Please design the left half of a toy's greased gearbox. Origin: crank axis on the middle plane, where the right half meets it; x back, z up, "out" to the left. Right-half screws, 2.2 x 6.5 mm, each with a 4.75 mm socket 1.2 mm deep at the parting: (16, 23.4) and (82.5, 14.2).

Inside: a 9 mm crank journal at (0, 0), loaded with 48 N. Three 2 mm steel pins at x 10.7, 22.2 and 33.7, z 7.5, end 9.7 out; their gears end 1.6 out, 2.3 beyond the middle plane and 6 out. The motor (20.1 mm, 15.1 over flats, 25 long, 6.1 mm end bosses) starts at x 47.7, z 7.5; its wires leave upward behind it, at x 76 to 77.

Outside: a slider, 11.8 to 14.2 out, has slots 7.25 wide at (0, 23) and 5.65 at (42, 23), where a 2.6 x 6 mm washer-head screw keeps it on. A leg lever, 20.2 to 23.2 out, has a 4.25 mm slot at (0, 23). The rear leg's rocker starts 20.2 out at (74, 8), bore 5.6 tapering to 5.1. The torso holds the box by a 4.15 mm socket at (0, 23), from 23.3 to 26.7 out, and a 4.15 mm slot at (88, 5), from 11.6 out, which points at the socket and gives 0.4 mm each way.

Grease rules out ABS, and the journal needs a bearing material. Moulded PA6 does both: 48 N on 9 x 1.6 mm is 3.3 MPa. So the crank runs straight in the 1.6 mm wall, in a 9.15 mm hole.

The half is a tray 11.5 mm deep. Bosses stop 0.1 mm short of each gear and hold the pins in blind holes that narrow to 2.01 mm: a close sliding fit, not a press fit. The right half keeps the pins in. The middle gear lies wholly beyond the parting, so its boss reaches over into the other half. Ribs grip the motor on its flats and at both ends.

All outside guides are posts on the same wall, so their distances come from one tool. The post at (0, 23) is stepped: 7 mm for the slider, then 4 mm for the leg lever and the torso's socket. The rear peg, 4 mm, sits in the slot, which leaves room for the case and torso to shrink differently. The hip peg tapers with its bore and stands on crossed ribs that end 20.1 out, as the rocker's shoulder. The thick posts are cored.

The part in FreeCAD (millimetres):

```python
"""Gearbox left. X runs back, Y up and Z out to the left from the middle plane; the crank axis stands at CRANK, (-22, 70), not at the origin."""

import math
import FreeCAD as App
import Part
from FreeCAD import Vector

WALL = 1.8  # of the torso
THIN = 1.6  # of the gearbox
DRAFT = 1
SLIGHT = 0.6
LEAD = 0.4  # chamfer that leads a peg into its hole
BIG, SMALL = 2.6, 2.2  # pan-head tapping screws
SCREW_LENGTH = {BIG: 8, SMALL: 6.5}
PILOT = {BIG: 2.1, SMALL: 1.75}
BOSS = {BIG: 5.4, SMALL: 4.6}
PIN_D = 2  # ISO 2338 pins for the gears
CRANK = (-22, 70)
JOURNAL_D = 9
GUIDE, LINK_GUIDE, CASE_PEG = (-22, 93), (20, 93), (66, 75)
GUIDE_D, GUIDE_SHOULDER_D, CASE_PEG_D = 4, 7, 4
REAR_HIP = (52, 78)
STUB_BORE = 5.1
CASE_Y = 11.5
LINK_Y = (11.8, 14.2)
LEVER_Y = (20.2, 23.2)
FLANK_Y = 28.5
FLOAT = 0.1
MODULE = 0.5
JOURNAL_PLAY = 0.15
CROWN_TEETH = (30, 10)
SECOND_TEETH = (36, 10)
THIRD_TEETH = (36, 12)
OUTPUT_TEETH = 40
GEAR_RISE = 35  # of the line from the crankshaft to the third gear
CROWN_Y = (-6, -4.9, -3.4, 5.2, 8.4)
SECOND_Y = (2.3, 5.5, 8.1)
THIRD_Y = (-1.6, 2.5, 5.1, 8.4)
MOTOR_FLATS = 15.1
MOTOR_LENGTH = 25
MOTOR_SHAFT = 9
MOTOR_BOSS_D = 6.1
PINION_LENGTH = 5
CASE_OUTLINE = [(*CRANK, 13), (-3, 60.5, -5), (58, 69, 3.5), (*CASE_PEG, 5), (61, 84.5, 5), (31, 93.5, -4), (*LINK_GUIDE, 5), (*GUIDE, 5.5)]
CASE_SCREWS = [(-6, 93.4), (60.5, 84.2)]


def step_along(point, angle, distance):
    return point[0] + distance * math.cos(math.radians(angle)), point[1] + distance * math.sin(math.radians(angle))


def direction(a, b):
    return math.degrees(math.atan2(b[1] - a[1], b[0] - a[0]))


THIRD_AT = step_along(CRANK, GEAR_RISE, MODULE * (OUTPUT_TEETH + THIRD_TEETH[1]) / 2)
SECOND_AT = step_along(THIRD_AT, 0, MODULE * (THIRD_TEETH[0] + SECOND_TEETH[1]) / 2)
CROWN_AT = step_along(SECOND_AT, 0, MODULE * (SECOND_TEETH[0] + CROWN_TEETH[1]) / 2)
PINION_X = CROWN_AT[0] + MODULE * CROWN_TEETH[0] / 2 - PINION_LENGTH / 2
MOTOR_X = PINION_X + MOTOR_SHAFT


def edges_at(solid, z):
    """The edges of a solid that lie at the height z."""
    return [e for e in solid.Edges if all(abs(v.Z - z) < 1e-4 for v in e.Vertexes)]


def peg(at, z0, z1, d, draft=SLIGHT):
    """A round post of diameter d at z0 that narrows toward z1, or widens if draft is negative."""
    base, height = Vector(at[0], at[1], min(z0, z1)), abs(z1 - z0)
    if draft:
        low, high = d / 2, d / 2 - height * math.tan(math.radians(draft))
        if z1 < z0:
            low, high = high, low
        solid = Part.makeCone(low, high, height, base)
    else:
        solid = Part.makeCylinder(d / 2, height, base)
    return solid.rotated(base, Vector(0, 0, 1), 20)  # keeps the seam clear of ribs and walls


def dowel(at, z0, z1, d, draft=SLIGHT):
    """A peg with a chamfered tip."""
    solid = peg(at, z0, z1, d, draft)
    return solid.makeChamfer(LEAD, edges_at(solid, z1))


def mouth(at, z, d, way):
    """The chamfer of a bore of diameter d that starts at z and runs up (way 1) or down (way -1)."""
    return peg(at, z - way * 0.1, z + way * (LEAD + 0.1), d + 2 * LEAD + 0.2, 45)


def belt(circles, z=0.0, grow=0.0):
    """The outline that runs anticlockwise round circles (x, y, r); a negative radius is a hollow corner."""
    on = lambda circle, angle: Vector(*step_along(circle, angle, circle[2] + grow), z)
    pairs, edges = list(zip(circles, circles[1:] + circles[:1])), []
    normals = [direction(a, b) - math.degrees(math.acos((a[2] - b[2]) / math.dist(a[:2], b[:2]))) for a, b in pairs]
    for k, (a, b) in enumerate(pairs):
        arc = (normals[k] - normals[k - 1]) % 360 - 360 * (a[2] < 0)
        edges.append(Part.Arc(*(on(a, normals[k - 1] + arc * t) for t in (0, 0.5, 1))).toShape())
        edges.append(Part.LineSegment(on(a, normals[k]), on(b, normals[k])).toShape())
    return Part.Wire(edges)


def oblong(x0, x1, y0, y1, r=0.5):
    return [(x0 + r, y0 + r, r), (x1 - r, y0 + r, r), (x1 - r, y1 - r, r), (x0 + r, y1 - r, r)]


def stroke(a, b, width):
    return [(*a, width / 2), (*b, width / 2)]


def block(circles, z0, z1, grow=0.0, draft=DRAFT, edge=0.0):
    """A drafted extrusion of a belt from z0 to z1, whose far edge may be rounded."""
    far = grow - abs(z1 - z0) * math.tan(math.radians(draft))
    solid = Part.makeLoft([belt(circles, z0, grow), belt(circles, z1, far)], True, True)
    return solid.makeFillet(edge, edges_at(solid, z1)) if edge else solid


def foot_of(inset):
    """A shell's outside stands on its parting; its room reaches through it."""
    return -1.0 if inset > 0 else 0.0


def mound(circles, height, inset=0.0, edge=2.0):
    """A drafted, round-edged form on the parting, or the room in it."""
    return block(circles, foot_of(inset), height - inset, -inset, 0.7, max(edge - inset, 0.1) * (edge > inset + 0.2))


def pilot(at, size, face=0.0):
    return peg(at, face - 7, face + SCREW_LENGTH[size] + 0.5, PILOT[size] + 0.2, SLIGHT)


def nut_boss(at, size, z0=-2, z1=45):
    """The post that a tapping screw bites into; it is taken out of a shell's room."""
    return peg(at, z0, z1, BOSS[size], -SLIGHT)


def spigot(at, size, length):
    """The end of a nut boss, which reaches over the parting into the other half."""
    return dowel(at, 0.5, -length, BOSS[size], 0)


NEST = 1.2

GEAR_PINS, GEAR_PIN_Y = (CROWN_AT, SECOND_AT, THIRD_AT), -9.7
MOTOR_Z = CROWN_AT[1]


def case_skin(inset):
    return mound(CASE_OUTLINE, CASE_Y, inset, 1.2)


def case_notch():
    """The window in the rim for the motor's wires."""
    return block(oblong(MOTOR_X + 27.5, MOTOR_X + 31, MOTOR_Z + 5, MOTOR_Z + 20), -1, 1.8)


rear, floor = MOTOR_X + MOTOR_LENGTH, CASE_Y - 1
faces = (-CROWN_Y[0], -SECOND_Y[0], -THIRD_Y[0])
bosses = [nut_boss(at, SMALL) for at in CASE_SCREWS]
bosses += [peg(at, face + FLOAT, 12, 4.4, -SLIGHT) for at, face in zip(GEAR_PINS, faces)]
bosses += [
    block(oblong(MOTOR_X - 1.4, MOTOR_X - 0.1, MOTOR_Z - 14, MOTOR_Z + 16), -2, 12, draft=-SLIGHT),
    block(oblong(rear + 0.1, rear + 1.4, MOTOR_Z - 4.8, MOTOR_Z + 4.8), -2, 12, draft=-SLIGHT),
]
bosses += [block(oblong(x, x + 1.2, MOTOR_Z - 14, MOTOR_Z + 16), MOTOR_FLATS / 2 + 0.05, 12, draft=-SLIGHT) for x in (MOTOR_X + 3, MOTOR_X + 16)]

shoulder, hip_end = LEVER_Y[0] - FLOAT, FLANK_Y - 1.5
added = [spigot(at, SMALL, NEST) for at in CASE_SCREWS]
added += [
    peg(GUIDE, floor, shoulder, GUIDE_SHOULDER_D + 0.05),
    dowel(GUIDE, shoulder, FLANK_Y - WALL - 0.3, GUIDE_D + 0.05),
    dowel(LINK_GUIDE, floor, LINK_Y[1] + 0.2, BOSS[BIG] + 0.05),
    dowel(CASE_PEG, floor, CASE_Y + 3, CASE_PEG_D + 0.05),
]
# the rocker's peg; the ribs are its shoulder
added.append(dowel(REAR_HIP, floor, hip_end, STUB_BORE + 0.4))
added += [block(stroke(step_along(REAR_HIP, turn, 3.8), step_along(REAR_HIP, turn, -3.8), 1.3), floor, shoulder, draft=SLIGHT) for turn in (0, 90)]
added.append(peg(LINK_GUIDE, floor, CASE_Y - 4, BOSS[BIG]))
# the second gear's boss reaches over the parting
added += [peg(at, 0.5, face + FLOAT, 4.35) for at, face in zip(GEAR_PINS, faces) if face < 0]

cuts = [pilot(at, SMALL) for at in CASE_SCREWS]
cuts += [
    peg(CRANK, 5, 15, JOURNAL_D + JOURNAL_PLAY, 0),
    peg(GUIDE, 9, shoulder - THIN, 4),
    peg(GUIDE, 9, LEVER_Y[1], 1.8),
    peg(LINK_GUIDE, 16, 5, PILOT[BIG] + 0.1),
    peg(REAR_HIP, hip_end, CASE_Y + 1, 2.7),
    case_notch(),
]
cuts += [peg(at, -GEAR_PIN_Y, -3, PIN_D + 0.01, -SLIGHT) for at in GEAR_PINS]  # blind holes, narrowest at the bottom, where the pin's end fits closely
cuts += [mouth(at, face + FLOAT, PIN_D + 0.1, 1) for at, face in zip(GEAR_PINS, faces)]
motor_boss = Part.makeCylinder(MOTOR_BOSS_D / 2 + 0.05, MOTOR_LENGTH + 4)
motor_boss.Placement = App.Placement(Vector(MOTOR_X - 2, MOTOR_Z, 0), App.Rotation(Vector(0, 1, 0), 90))
cuts.append(motor_boss)

room = case_skin(THIN).cut(bosses)
case = case_skin(0).cut(room).removeSplitter()
case = case.fuse(added).removeSplitter()
case = case.cut(cuts).removeSplitter()

result = case
Part.show(result)
```
